An outboard motor needs a plate above its propeller to stop air being sucked down from the surface. It is clamped between the leg and the gearcase, which are joined by two M6 bolts, 40 mm ahead of the drive shaft's axis and 56 mm aft of it. The shaft is 14 mm thick, and a 35 mm seal lies flush in the gearcase's top face around it. The 200 mm propeller turns on an axis 108 mm below that face, its blades sweeping from about 50 to 106 mm aft of the shaft. The gearcase's flange ends 65 mm aft; the hollow leg above reaches further back and must drain. Salt water, 5,000 a year.

The plate has to spread over the blades, stay flat in the joint and live in salt water. I blank it from 3 mm 5052-H32 aluminium in one stroke of a compound die, then tumble and paint it.

It is 104 mm wide over the propeller and runs to about 147 mm aft, some 40 mm past the blades. Ahead of them it narrows toward the width of the castings, where extra area would only drag.

The shaft's hole is 18 mm: 2 mm clear all round, yet small enough to cover the 35 mm seal and keep it from creeping out. The bolts get 6.6 mm holes. A 6 mm hole 74 mm aft lies behind the gearcase's flange, so water in the leg runs straight out.

The model, in CadQuery:

```python
"""Anti-ventilation plate."""

import cadquery as cq

PLATE_T = 3
FOOT_BOLTS = (40, -56)

# corners (u, v) or (u, v, radius)
PLATE_OUTLINE = [(0, 62, 12), (29, 12, 25), (36, -14, 6), (39, -24), (52, -24, 2), (52, -138, 2), (0, -153, 150), (-52, -138, 2), (-52, -24, 2), (-39, -24), (-36, -14, 6), (-29, 12, 25)]
PLATE_HOLES = [(0, 0, 18), (0, -74, 6), *((0, y, 6.6) for y in FOOT_BOLTS)]  # shaft, drain and bolts

outline = cq.Wire.makePolygon([cq.Vector(c[0], c[1], 0) for c in PLATE_OUTLINE], close=True)
for u, v, radius in (c for c in PLATE_OUTLINE if len(c) == 3):
    corner = min(outline.Vertices(), key=lambda p: (p.Center() - cq.Vector(u, v, 0)).Length)
    outline = outline.fillet2D(radius, [corner])

result = cq.Workplane("XY").add(outline).toPending().extrude(PLATE_T)
for x, y, d in PLATE_HOLES:
    result = result.cut(cq.Workplane("XY").center(x, y).circle(d / 2).extrude(PLATE_T))
```
